A balanced lifting arm turns endlessly on its column about this upright shaft, which joins the turning hub to two bearings. Heights are from the hub's underside.
- Hub: bore 81.96 mm, from 0 to +106, then a 98 mm counterbore up to its top at +121. It must sit fast on the shaft.
- Tapered roller bearings, bore 80 mm: cones at 0 to −29 and −193 to −222. The load turns with the shaft, so they may slide.
- Below them come an 18 mm long sleeve and a lock nut M80 × 2, 18 mm high, which sets the preload.
- An air fitting hangs inside on a cap with a 39.8 mm pilot. The cap sits on the shaft's top with three M6 screws on a 64 mm circle.
- Tilting moment 6 kNm.
- 120 a year.

The shaft sees its full 6 kNm at the upper bearing. At 80 mm outside and 40 mm inside the section modulus is 47 cm³, so it bends at 127 MPa. That is easy for 42CrMo4, and hollow bar gives the air its way through.

Everything is turned, with both bearing seats and the press seat cut in one chucking so that they share a centre. The journals are 79.98 mm, a sliding fit that lets the nut move the lower cone.

The hub's seat is 82.02 mm, a press of 0.06 mm over 104 mm. Being a step larger, it lets thread and journals pass through the hub untouched. It starts 2 mm above the hub's underside, clear of the upper cone. A 96 × 15 mm head lands in the counterbore and takes the nut's pull.

The thread runs out in a 5 mm groove, which the sleeve covers. The top face has three blind M6 holes, 13 mm deep.

The part in FreeCAD (millimetres):

```python
"""Slew spindle. The part's z = 0 is its lower end, 260 mm below the hub's underside; the constants ending in _Z are heights above the floor."""

import FreeCAD as App
import Part
from FreeCAD import Vector
from math import cos, radians, sin, tan

DOWN = Vector(0, 0, -1)
PITCH = {4: 0.7, 5: 0.8, 6: 1, 8: 1.25, 10: 1.5, 12: 1.75, 14: 2, 16: 2}  # ISO 261, coarse
DRILL_POINT = 118


def circle_of(count, pitch_d, z=0, first=0):
    return [Vector(pitch_d / 2 * cos(radians(first + 360 * k / count)), pitch_d / 2 * sin(radians(first + 360 * k / count)), z) for k in range(count)]


PRESS = 0.02
CONE_PLAY = 0.02  # the load turns with each spindle, so its cones are a sliding fit, and only the cups are pressed
SLEW_BEARING, SLEW_SEAL = (80, 125, 29), (100, 125, 12)  # 32016 and its lip seal
SLEW_NUT = (80, 105, 18)  # KMK16
BARREL_Z = 1340
DISC_Z = 1585
DISC_PILOT_H = 5
SLEW_SEAT_L = SLEW_BEARING[2] + SLEW_SEAL[2] + 2
BARREL_L = DISC_Z + DISC_PILOT_H - BARREL_Z
HUB_Z = BARREL_Z + BARREL_L - SLEW_SEAT_L + SLEW_BEARING[2]
MAST_FLANGE_Z = 1692
HUB_PILOT_H = 5
SPINDLE_HEAD_D, SPINDLE_HEAD_H = 96, 15
SPINDLE_SEAT_D, SPINDLE_SEAT_SHORT = 82, 2  # the press seat is a step over thread and journal, which pass the hub freely, and it ends short of the cone
HUB_TOP = MAST_FLANGE_Z + HUB_PILOT_H
SEAL_SLEEVE_L = 18
SEAL_SLEEVE_Z = BARREL_Z + SLEW_SEAT_L - SLEW_BEARING[2] - SEAL_SLEEVE_L
SLEW_SPINDLE_Z, SLEW_BORE = SEAL_SLEEVE_Z - 20, 40
SLEW_SPINDLE_L = HUB_TOP - SLEW_SPINDLE_Z
# (diameter, length) from z = 0 up
SLEW_SPINDLE = [(SLEW_NUT[0] - CONE_PLAY, 23), (76.5, 5), (SLEW_BEARING[0] - CONE_PLAY, HUB_Z + SPINDLE_SEAT_SHORT - SLEW_SPINDLE_Z - 28),
                (SPINDLE_SEAT_D + PRESS, HUB_TOP - HUB_Z - SPINDLE_SEAT_SHORT - SPINDLE_HEAD_H), (SPINDLE_HEAD_D, SPINDLE_HEAD_H)]
SPINDLE_CHAMFER = 1.5
SPINDLE_CAP_PCD = 64
SPINDLE_TAPS = circle_of(3, SPINDLE_CAP_PCD, SLEW_SPINDLE_L)


def spin(points):
    """Revolves a half section of (radius, z) about Z."""
    corners = [Vector(r, 0, z) for r, z in points]
    half = Part.Face(Part.makePolygon(corners + corners[:1]))
    return half.revolve(Vector(0, 0, 0), Vector(0, 0, 1), 360)


def tapped(spots, along, size, depth):
    """The cutters for blind tapped holes: thread at full size, core drill and drill point."""
    core = size - PITCH[size]
    core_depth = depth + 2 * PITCH[size]
    tools = []
    for spot in spots:
        tools += [Part.makeCylinder(size / 2, depth, spot, along),
                  Part.makeCylinder(core / 2, core_depth, spot, along),
                  Part.makeCone(core / 2, 0, core / 2 / tan(radians(DRILL_POINT / 2)), spot + along * core_depth, along)]
    return tools


def is_relief(steps, k):
    """A groove between two larger diameters: a waist, or where a thread runs out."""
    return 0 < k < len(steps) - 1 and steps[k - 1][0] > steps[k][0] < steps[k + 1][0]


def contour(steps, chamfer):
    """(radius, z) along a stepped outside, with a lead-in on each edge that stands out."""
    points, z = [], 0
    for k, (d, length) in enumerate(steps):
        ends = []
        for j in (k - 1, k + 1):
            if not 0 <= j < len(steps):
                ends.append(chamfer)
            else:
                drop = (d - steps[j][0]) / 2
                ends.append(min(chamfer, drop / 2) if drop >= 0.6 and not is_relief(steps, j) else 0)
        first, last = ends
        points += [(d / 2 - first, z), (d / 2, z + first)] if first else [(d / 2, z)]
        z += length
        points += [(d / 2, z - last), (d / 2 - last, z)] if last else [(d / 2, z)]
    return points


def make_slew_spindle():
    bore = [(SLEW_BORE / 2 + SPINDLE_CHAMFER, SLEW_SPINDLE_L),
            (SLEW_BORE / 2, SLEW_SPINDLE_L - SPINDLE_CHAMFER),
            (SLEW_BORE / 2, SPINDLE_CHAMFER),
            (SLEW_BORE / 2 + SPINDLE_CHAMFER, 0)]
    part = spin(contour(SLEW_SPINDLE, SPINDLE_CHAMFER) + bore)
    return part.cut(tapped(SPINDLE_TAPS, DOWN, 6, 13))


result = make_slew_spindle()
Part.show(result)
```
